- Job: a lengthwise member of a router's moving table. It spreads the table's load onto the guide shoes.
- Datum: the table's centre, at the top of the shoes.
- Below: shoes 200 wide along each guide line, from -700 to +700 lengthwise. One runner lies on each side of the line, its middle 110 from it; M10 screw heads, 16 across, stand 41 either side of it and must stay reachable from above.
- Above: cross tubes, 100 wide, rest on the runners at -650, 0, +650 and +1250. Their undersides are 100 above the datum.
- Front: butts against a cross tube whose rear face is at -1200. The table ends at +1300.
- Load: 15 kN spread over the 2600 mm table and shared by four runners. Sag beyond the shoes at most 0.08 mm.
- Welded frame; its seats are machined afterwards.
- 120 a year.

The shoes end 600 mm short of the table's end, so the runner works as a cantilever there. The last cross tube carries the load of the table's last 350 mm, so it presses on the runner with 15,000 x 350 / 2600 / 4 = 505 N, 550 beyond the shoe.

I take S235 square tube, 100 x 100 x 6. The 100 height fills the room between shoes and cross tubes, so no packing is needed. With I = 3.1 million mm⁴ the runner sags 0.043 mm there, and the stress stays under 5 MPa. Stiffness sets the section, not strength.

The length is 2500, from the front cross tube's rear face to the table's end. Both cuts are square, so the saw makes the whole part. The rear end stays open, so the tube needs no vent hole for welding or the stress-relief oven. There are no drilled holes either: the runner is welded beside the guide line, and the block screws pass between two runners.

The model, in CadQuery:

```python
"""Table runner, lying along x. The origin is the middle of its underside, 50 behind the table's centre and 110 beside the guide line."""

import cadquery as cq

TABLE_L = 2600
LOWER = (100, 100, 6)

length = TABLE_L - LOWER[0]

w, h, wall = LOWER
outer = cq.Sketch().rect(w, h).vertices().fillet(2 * wall)
inner = cq.Sketch().rect(w - 2 * wall, h - 2 * wall).vertices().fillet(wall)

plane = cq.Workplane("YZ", origin=(0, 0, h / 2))
result = (
    plane.placeSketch(outer)
    .extrude(length / 2, both=True)
    .cut(plane.placeSketch(inner).extrude(length / 2 + w, both=True))
)
```
